Close the upstream end of a vibrating tablet trough so that nothing falls out there.

- Datum: the trough's lowest line, seen end-on.
- The trough is 1.5 mm stainless sheet. Its underside rises from the datum to 15.9 mm at 22.7 mm in front, where the wall ends, and to 24 mm at 24 mm behind. A front lip starts only 46 mm downstream. Behind, it continues straight up to 33 mm.
- A second vibrating trough crosses above the front half, as far as 5 mm before the datum line. Its underside is 32 mm up at this place.
- Both troughs shake by 0.25 mm each way at 50 Hz.
- Tablets land close by and pile against this end; they weigh up to 50 g.
- Dust is wiped out often, so no pockets.
- 60 pieces a year.

The plate follows the trough's underside along its lower edges, so it covers the whole end of the sheet and leaves an easy line to weld. It is the same 304 stainless, 1.5 mm thick, so both sides of the weld heat alike.

The top edge is where there is a choice. A level top at 33 mm would close the end best, but the crossing trough is only 32 mm up over the front half, and the two would strike. I run the edge level from the rear wall to the centre line, then slant it down to 16.8 mm at 24 mm in front, on the line of the front wall; the corner radius brings this tip back to the wall's edge. Where the other trough's mouth ends, 5 mm in front of centre, the plate is 29.6 mm high. That leaves about 2.4 mm, ample for the shaking.

It is a flat laser-cut blank with 1.5 mm corner radii, polished after welding so that dust wipes off.

The model, in FreeCAD:

```python
"""Trough end, drawn flat: x runs from front to rear and y up, both from the datum; z runs through the sheet towards the trough."""

import math
import FreeCAD as App
import Part
from FreeCAD import Vector

TROUGH_W = 48
SHEET_T = 1.5
VEE_SLOPES = (35, 45)
VEE_LIPS = (14, 9)


def tan(angle):
    return math.tan(math.radians(angle))


def vee_points():
    """The trough's underside from front to rear, its bends drawn sharp; the first point is the top of the front lip, which starts downstream of this end."""
    half = TROUGH_W / 2
    front, rear = (half * tan(slope) for slope in VEE_SLOPES)
    return [(-half, front + VEE_LIPS[0]), (-half, front), (0, 0), (half, rear), (half, rear + VEE_LIPS[1])]


vee = vee_points()
points = [Vector(x, y, 0) for x, y in [*vee[1:], (0, vee[-1][1])]]
end = Part.Face(Part.makePolygon(points + points[:1])).extrude(Vector(0, 0, SHEET_T))
corners = [e for e in end.Edges if abs(e.CenterOfMass.z - SHEET_T / 2) < 1e-6]
end = end.makeFillet(SHEET_T, corners)

result = end
Part.show(result)
```
